Design the base plate for a single column that holds a pick-up slide over a test machine's table. Positions are in mm, sideways from the centre line, then forward from the column's middle plane.

- Column, 110 wide and 15 thick: M8 threads in its lower edge at ±22, dowels of 6 at ±42.
- Rear rib, reaching back to −79.5: M6 thread at (0, −52.5).
- Two front ribs, reaching forward to 76.5: M5 threads at (±47.5, 58.5).
- Table: M8 threads at ±35, at −65.5 and −25.5; dowels of 6 at (±22, 52.5).

The slide loads the column with 43 N m sideways and 10 N m forward. It will be taken off for service and must go back without new adjustment. Twenty are made a year.

Column and ribs are screwed on from below and the plate is then screwed down from above, so it needs room for heads on both faces. At 20 mm thick, an M8 head sinks 8.5 mm and keeps 11.5 mm of metal under it.

The outline, 110 × 156 mm, follows the column's width and the ends of the ribs. All four table screws sit behind the column, because the forward load lifts that side. The sideways load governs: tipping about one edge, 43 N m puts about 230 N on each far screw, which M8 carries easily.

The dowels bring the slide back to its place. Each pair uses one round hole and one slot with 1 mm of float each way, so the distance between dowels need not be exact. The holes and slots for both column and table are cut in the first of two milling set-ups. The material is 6061 plate, anodised with the fits masked.

The part in CadQuery (millimetres):

```python
"""Column foot. y points forward from a line 32.5 in front of the column's middle plane, so the brief's forward positions are y + 32.5."""

import cadquery as cq


def grid(xs, ys):
    return [(x, y) for x in xs for y in ys]


def both(size):
    return (-size, size)


CLEAR = {3: 3.4, 4: 4.5, 5: 5.5, 6: 6.6, 8: 9, 10: 11}  # ISO 273 medium
COUNTERBORE = {3: 6.5, 4: 8, 5: 10, 6: 11, 8: 15}
SINK = {m: m + 0.5 for m in COUNTERBORE}
DOWEL = 6
DOWEL_DEPTH = 12
DOWEL_FLOAT = 1  # each way in a slot of H7 width, where the second dowel of a pair only keeps the piece from turning
COLUMN_W = 110
COLUMN_T = 15
FOOT_Y, FOOT_T = (-112, 44), 20
FOOT_SCREWS, FOOT_DOWELS = grid(both(35), (-98, -58)), grid(both(22), [20])
ADAPTOR_T = 25
COLUMN_FACE = -ADAPTOR_T - COLUMN_T
COLUMN_FOOT_SCREWS = both(22)
COLUMN_FOOT_DOWELS = both(42)
GUSSET_T = 15
TALL_FOOT_SCREW = -85
SIDE_FOOT_SCREW = 26
SIDE_X = (COLUMN_W - GUSSET_T) / 2

TOP = cq.Workplane("XY", origin=(0, 0, FOOT_T))
# Seen from below, x runs the other way; the screws underneath are symmetric in x.
UNDERSIDE = cq.Workplane(cq.Plane(origin=(0, 0, 0), xDir=(-1, 0, 0), normal=(0, 0, -1)))


def dowel_pair(body, pair, slot_depth=DOWEL_DEPTH + 1):
    """A hole through a plate for the first dowel, and a slot from above for the second."""
    return (
        body.copyWorkplane(TOP)
        .pushPoints(pair[:1])
        .hole(DOWEL)
        .pushPoints(pair[1:])
        .slot2D(2 * DOWEL_FLOAT + DOWEL, DOWEL)
        .cutBlind(-slot_depth)
    )


def counterbore(body, plane, points, m):
    return (
        body.copyWorkplane(plane)
        .pushPoints(points)
        .cboreHole(CLEAR[m], COUNTERBORE[m], SINK[m])
    )


COLUMN_DOWELS = grid(COLUMN_FOOT_DOWELS, [COLUMN_FACE + COLUMN_T / 2])
FOOT_UNDER = {
    8: grid(COLUMN_FOOT_SCREWS, [COLUMN_FACE + COLUMN_T / 2]),
    6: [(0, TALL_FOOT_SCREW)],
    5: grid(both(SIDE_X), [SIDE_FOOT_SCREW]),
}


def make_column_foot():
    foot = cq.Workplane("XY", origin=(0, FOOT_Y[0], 0)).box(
        COLUMN_W, FOOT_Y[1] - FOOT_Y[0], FOOT_T, centered=(True, False, False)
    )
    foot = counterbore(foot, TOP, FOOT_SCREWS, 8)
    foot = dowel_pair(foot, FOOT_DOWELS, slot_depth=FOOT_T)
    foot = dowel_pair(foot, COLUMN_DOWELS)
    for m, points in FOOT_UNDER.items():
        foot = counterbore(foot, UNDERSIDE, points, m)
    return foot


result = make_column_foot()
```
